The robot's hull needs its rear end: it ties the side walls together and holds the connectors. Datum: middle of the lower edge; (x to the robot's left, z up), mm. The hull is 244 wide and 90 high.

- Walls: M4 at x±116, z10/35/60; 4 mm dowels at z22.5, standing out 4.
- Floor: M4 from below, x-84/0/84. Lid: M4 from above, x-88/0/88.
- Switch M16 at (-62,26); sockets and vent M12 at (-34,26), (34,26), (62,26). Threads are 19 long, nuts up to 8 high and 24 wide.
- Camera mount: 26 at (0,34).
- Mast bracket outside, with 3.3 kg on top: M4 from inside at (±22,73), (±22,84), (±74,78).
- Track tensioning screws M5: (±82,51).
- Cable sleeves, 8 across: (±98,78), (0,74).

Outdoors, IP65; 40 a year.

Threads of 19 mm under nuts of 8 mm leave 11 mm, so the plate is 10 mm thick. That also gives the floor and lid screws enough metal to be tapped into its edges.

It is milled from 6061 flat bar. Most of the area carries something, so lightening is limited to four pockets from the inside, each leaving a 3 mm skin. Two lie above the connectors, between the bracket's screws. The other two lie beside the connectors, below the tensioning screws. The outside stays flat, which suits the bracket's joint and the sealing of the connectors.

The holes for the switch, sockets and vent are 16.2 and 12.2 mm across. At 16 and 12 mm, the full size of their threads, they would leave no clearance.

The wall screws are countersunk, so nothing stands out at the corners. The dowel holes are 4.02 mm and 4.5 deep, and slide over the walls' pins. The edge holes are drilled and tapped in a jig, and the plate is tumbled before painting.

The model, in CadQuery:

```python
"""Tail plate."""

import cadquery as cq

AXLE_Z = 87
HULL_X, WALL, PLATE, SKIN = 122, 12, 10, 3
SEAM_X = HULL_X - WALL / 2
TAIL_Y = 520
SILL_Z = 36
RIM_Z = 126
HULL_PIN = 4
HULL_PIN_OUT = 4
PANEL_Z = 62
PANEL = {"Main switch": (-62, 16), "Charging socket": (-34, 12), "Tether socket": (34, 12), "Vent": (62, 12)}  # x and thread
PANEL_PLAY = 0.2  # of those threads in their holes
BUSH_D = 8
JACK_X = 82
PITCH = {2: 0.4, 2.5: 0.45, 3: 0.5, 4: 0.7, 5: 0.8, 6: 1, 12: 1, 16: 1}
CLEAR = {2.5: 2.9, 3: 3.4, 4: 4.5, 5: 5.5, 6: 6.6}  # ISO 273 medium
LEAD = 0.5


def spun(*corners):
    return cq.Workplane("XZ").polyline(corners).close().revolve(360, (0, 0, 0), (0, 1, 0))


def drill(body, tool, places):
    """Cuts a hole at each place; a place's z points out of the material."""
    for place in places:
        body = body.cut(tool.val().moved(place))
    return body


def tapped(d, deep):
    """A blind thread, with the tap drill two pitches deeper."""
    core, end = (d - PITCH[d]) / 2, -deep - 2 * PITCH[d]
    return spun((0, 0), (d / 2, 0), (d / 2, -deep), (core, -deep), (core, end), (0, end - 0.6 * core))


def reamed(d, deep):
    """A blind dowel hole, with its pilot drilled deeper."""
    core, end = d / 2 - 0.09, -deep - 1.6
    return spun((0, 0), (d / 2, 0), (d / 2, -deep), (core, -deep), (core, end), (0, end - 0.36 * core))


def bays(x0, x1, z0, z1, radius):
    """A pair of rounded pockets, one on each side."""
    x, z = (x0 + x1) / 2, (z0 + z1) / 2
    return cq.Sketch().push([(s * x, z) for s in SIDES]).rect(x1 - x0, z1 - z0).reset().vertices().fillet(radius)


SIDES = (1, -1)
FLOOR_SCREWS = [cq.Location((x, TAIL_Y - PLATE / 2, SILL_Z), (180, 0, 0)) for x in (-84, 0, 84)]
TAIL_PINS = [cq.Location((s * SEAM_X, TAIL_Y - PLATE, 58.5), (90, 0, 0)) for s in SIDES]
TAIL_SCREWS = [(z, s * SEAM_X) for s in SIDES for z in (46, 71, 96)]  # z and x
LID_SCREWS = [cq.Location((x, TAIL_Y - PLATE / 2, RIM_Z)) for x in (-88, 0, 88)]
BRACKET_SCREWS = [(s * x, z) for s in SIDES for x, z in ((22, 109), (22, 120), (74, 114))]
JACK_SCREWS = [(s * JACK_X, AXLE_Z) for s in SIDES]
TAIL_LEADS = [(-98, 114), (0, 110), (98, 114)]
TAIL_EYE = (0, PANEL_Z + 8)
BEZEL_D = 26


def make_tail_plate():
    """The rear plate with the connector panel, placed as in the robot: the middle of its lower edge is at x = 0, z = 36, and its outside at y = 520"""
    outside = cq.Workplane("XZ", origin=(0, TAIL_Y, 0))
    plate = (
        outside.center(0, (SILL_Z + RIM_Z) / 2)
        .rect(2 * HULL_X, RIM_Z - SILL_Z)
        .extrude(PLATE)
    )

    # the eye, a bore with a lead-in
    plate = plate.copyWorkplane(outside).pushPoints([TAIL_EYE]).circle(BEZEL_D / 2).cutBlind(PLATE)
    plate = plate.faces(">Y").edges(cq.selectors.RadiusNthSelector(-1)).chamfer(LEAD)

    # pockets from the inside
    skin = cq.Workplane("XZ", origin=(0, TAIL_Y - SKIN, 0))
    for pockets in (bays(30, 66, 78, RIM_Z - 5, 6), bays(77, 108, 51, 79, 6)):
        plate = plate.copyWorkplane(skin).placeSketch(pockets).cutBlind(PLATE - SKIN)

    # for ISO 10642 heads, 2.24 d across
    plate = (
        plate.copyWorkplane(cq.Workplane("ZX", origin=(0, TAIL_Y, 0)))
        .pushPoints(TAIL_SCREWS)
        .cskHole(CLEAR[4], 2.24 * 4, 90)
    )

    through = [(CLEAR[4], BRACKET_SCREWS), (CLEAR[5], JACK_SCREWS), (BUSH_D, TAIL_LEADS)]
    through += [(d + PANEL_PLAY, [(x, PANEL_Z)]) for x, d in PANEL.values()]
    for d, points in through:
        plate = plate.copyWorkplane(outside).pushPoints(points).circle(d / 2).cutBlind(PLATE)

    plate = drill(plate, tapped(4, 9.5), FLOOR_SCREWS)
    plate = drill(plate, tapped(4, 8.5), LID_SCREWS)
    # blind holes that slide onto the walls' dowels
    return drill(plate, reamed(HULL_PIN + 0.02, HULL_PIN_OUT + 0.5), TAIL_PINS)


result = make_tail_plate()
```
